- Holds a latch tooth so that a lid stay stays extended, and lets it go in a fire.
- Sits on a 6 mm pin at the lid, beside a 4 mm lever with a hub of 7 mm radius. A fusible link holds the lever. When it melts, lever and catch turn together by about 80° and the tooth must pass.
- Between the lever and the stay's side wall there is 6.5 mm.
- The tooth is 5 mm thick, starts 0.5 mm from the lever and is 4 mm high. Its tip bears 7.5 mm before the pin, measured along the stay, and 5 mm to the side away from the lid.
- Thrust along the stay: up to 670 N. It must not work the tooth loose.
- Release by hand: the stay is first lengthened by up to 2 mm, then the tooth is drawn away from the lid.
- Damp, alkaline air.
- 3,000 a year.

The catch must grip harder under load, yet free the tooth after 2 mm of lift. Its face is therefore undercut by 15°. At 670 N the slope draws the tooth in with 670 x tan 15° = 180 N. The overhang across the 4 mm tooth is 4 x tan 15° = 1.1 mm, so the 2 mm lift clears it.

The thrust passes 5 mm from the pin and tries to turn the catch with 670 x 5 = 3,350 N mm. A weld to the lever resists this. The catch's hub has the lever's 7 mm radius, so a short seam can run round both, carrying 3,350 / 7 = 480 N. Once the link melts, the same moment swings the catch out of the way.

It is a flat piece of 5 mm S235, laser-cut and tumbled, then powder coated after welding. That thickness covers 4.5 mm of the tooth and leaves 1.5 mm to the stay's side wall. The pin hole is 6.4 mm, so it turns freely.

CAD program (build123d, mm):

```python
"""Catch. The lever's short arm, with an undercut face for the tooth. Once the link has melted it turns, and the tooth slides off."""

from math import asin, degrees, radians, tan
from build123d import *

PIN_HOLE = 6.4
EYE = 7
LATCH_T = 5
TOOTH_H = 4
TOOTH, UNDERCUT = Vector(-7.5, -5), 15  # where the tooth's tip bears, y and z from the lid pin


def cheek(corners, eye, r):
    """An outline through corners (y, z), rounded about a pin hole at eye."""
    with BuildSketch() as sketch:
        ends = [Vector(corners[i]) - Vector(eye) for i in (-1, 0)]
        touch = [Vector(eye) + v.normalized().rotate(Axis.Z, way * (90 - degrees(asin(r / v.length)))) * r for v, way in zip(ends, (1, -1))]
        with BuildLine():
            outline = Polyline(touch[1], *corners, touch[0])
            TangentArc(*touch, tangent=outline % 1)
        make_face()
        with Locations(eye):
            Circle(PIN_HOLE / 2, mode=Mode.SUBTRACT)
    return Plane.YZ * sketch.sketch


face = Vector(tan(radians(UNDERCUT)), 1) * TOOTH_H
nose = TOOTH - face
with BuildPart() as catch:
    extrude(cheek([TOOTH + face / 2, nose, nose + (TOOTH_H, 0)], (0, 0), EYE), LATCH_T)

result = catch.part
```
